This is the switchgear compartment on the road side of an outdoor robot. Sizes are from the middle of its back wall's foot: x forward, then up, then out. The back wall lies on a cabinet, screwed to the frame with M6 at x -320 and 280, 289 and 863 up, and at x -280 and -180, 863 up; 40 mm cable grommets sit 239 up at x -290, -200, 0, 200 and 250, and cooling air arrives between x -290 and 250, 314 to 839 up. A 788 x 948 door closes it, hung on two hinges welded to the side at x -389.5, 106 and 834 up, and latched on keepers welded inside the other side, its face 156 out, with 1.5 mm skin, a lip needing about 3 mm all round and foam squeezed to 4. A steering drive stands on the floor at x 292, 98 out (M8 at x 242 and 342, 32 and 116 out; 64 mm output), its screws going through a 6 mm pad into the frame's 8 mm tapped deck, and a camera pole on top at x -240, 62 out (four M5 on a 54 circle), with its nuts under a 6 mm bracket that the M6 at x -280 and -180 hold to the frame. Thirty a year.

The door fixes most of the outside. Taking its skin and a 3 mm gap off each side leaves 779 mm of width and about 940 of height. Taking skin and squeezed foam off the 156 leaves a depth of 150.5 mm.

I fold it as one tray from 1.5 mm DC01, open to the road, with the corners relieved for folding, then welded shut and dressed. One piece means no seams in the rain apart from those corners. At 30 a year, laser and press brake need no tooling.

The thin sheet isn't asked to carry the heavy things. The steering drive's and the pole's screws pass straight through 9 and 5.5 mm clearance holes into whatever backs them, and the sheet is only clamped. The door is the exception: its 10 kg or so hang on the side wall and pull on each hinge with about 54 N, so the hinges sit within 110 mm of the welded corners, where the wall is stiffest. A 540 x 525 mm window with 20 mm corners lets the air through the back wall, and a 66 mm hole clears the turning output.

The part in CadQuery (millimetres):

```python
"""Bay. Drawn where it sits on the robot: the middle of the back wall's foot is at (0, -122, 231), z is up and out is -y."""

import math
import cadquery as cq

X = cq.Vector(1, 0, 0)
Y = cq.Vector(0, 1, 0)
Z = cq.Vector(0, 0, 1)
CLEAR = {2: 2.4, 2.5: 2.9, 3: 3.4, 4: 4.5, 5: 5.5, 6: 6.6, 8: 9, 10: 11, 12: 13}
DECK_Z = 225
PLATE = 6
ROAD_SIDE = -278
TUBE = 40
FRAME_X, FRAME_Y, FRAME_TOP = (-486, 446), (-120.5, 219.5), 1114
FRAME_MID = cq.Vector(sum(FRAME_X) / 2, sum(FRAME_Y) / 2, 0)
RAIL_Z = (520, FRAME_TOP - TUBE / 2)
RAIL_SIDE_HOLES = (-300, 300)
POLE_BRACKET_HOLES = (-260, -160)
CABLE_HOLE = 40
BAY_PORTS = [(-200, 470), (0, 470), (200, 470), (250, 470), (-290, 470)]  # x, z
SKIN, CABINET_TOP = 1.5, 1175
COVER_Y = (-122, -60)
COVER_WINDOWS = [((-290, 250), (545, 1070)), ((-350, 350), (260, 430))]  # x, z, behind the bay
DOOR_W = 788
DOOR_GAP = 3
GASKET = 4
BAY_FOOT = DECK_Z + PLATE
BAY_TOP = CABINET_TOP - SKIN - DOOR_GAP
BAY_SCREWS = [(FRAME_MID.x + x, z) for x in RAIL_SIDE_HOLES for z in RAIL_Z]
POLE_BRACKET_SCREWS = [(FRAME_MID.x + x, RAIL_Z[1]) for x in POLE_BRACKET_HOLES]
HUB_WHEELS = [(292, -220), (-490, -15)]
STEER_D = 64
STEER_BOLTS = [(x, y) for x in (-50, 50) for y in (-18, 66)]
POLE_AT = (-240, -184)
FOOT_CIRCLE = 54


def flange(middle, out, up, length, height, t, ears=0):
    """A square bend of inside radius t that starts at middle, on the sheet's outer face; ears widen its wall."""
    plane = cq.Plane(middle, out, out.cross(up))
    s = math.sqrt(0.5)
    bend = (
        cq.Workplane(plane)
        .moveTo(0, 0)
        .threePointArc((2 * t * s, 2 * t * (1 - s)), (2 * t, 2 * t))
        .lineTo(2 * t, height)
        .lineTo(t, height)
        .lineTo(t, 2 * t)
        .threePointArc((t * s, t * (2 - s)), (0, t))
        .close()
        .extrude(length / 2, both=True)
    )
    if ears:
        wall = (
            cq.Workplane(plane)
            .center(1.5 * t, (3 * t + height) / 2)
            .rect(t, height - 3 * t)
            .extrude(length / 2 + ears, both=True)
        )
        bend = bend.union(wall)
    return bend


def pan(plane, w, h, depth, t):
    """A tray whose outer floor lies on the plane, with relieved corners, which are welded shut and dressed after folding"""
    a, b = w / 2 - 2 * t, h / 2 - 2 * t
    tray = cq.Workplane(plane).rect(2 * a, 2 * b).extrude(t)
    for out, far, half in ((plane.xDir, a, b), (-plane.xDir, a, b), (plane.yDir, b, a), (-plane.yDir, b, a)):
        tray = tray.union(flange(plane.origin + out * far, out, plane.zDir, 2 * half, depth, t, t - 0.2))
    return tray


inset = 2 * (SKIN + DOOR_GAP)
bay = pan(
    cq.Plane((0, COVER_Y[0], (BAY_FOOT + BAY_TOP) / 2), X, -Y),
    DOOR_W - inset,
    BAY_TOP - BAY_FOOT,
    COVER_Y[0] - ROAD_SIDE - SKIN - GASKET,
    SKIN,
)

back = cq.Workplane("XZ", origin=(0, COVER_Y[0], 0))
bay = bay.cut(back.pushPoints(BAY_SCREWS + POLE_BRACKET_SCREWS).circle(CLEAR[6] / 2).extrude(SKIN))
bay = bay.cut(back.pushPoints(BAY_PORTS).circle(CABLE_HOLE / 2).extrude(SKIN))

foot_screws = (
    cq.Workplane("XY", origin=(*POLE_AT, BAY_TOP))
    .polarArray(FOOT_CIRCLE / 2, 45, 360, 4)
    .circle(CLEAR[5] / 2)
    .extrude(-SKIN)
)
bay = bay.cut(foot_screws)

hub = cq.Workplane("XY", origin=(*HUB_WHEELS[0], BAY_FOOT))
bay = bay.cut(hub.pushPoints(STEER_BOLTS).circle(CLEAR[8] / 2).extrude(SKIN))
bay = bay.cut(hub.circle((STEER_D + 2) / 2).extrude(SKIN))

xs, zs = COVER_WINDOWS[0]
window = (
    back.center(sum(xs) / 2, sum(zs) / 2)
    .rect(xs[1] - xs[0], zs[1] - zs[0])
    .extrude(SKIN)
    .edges("|Y")
    .fillet(20)
)
bay = bay.cut(window)  # the cabinet fan's air reaches the backplate

result = bay
```
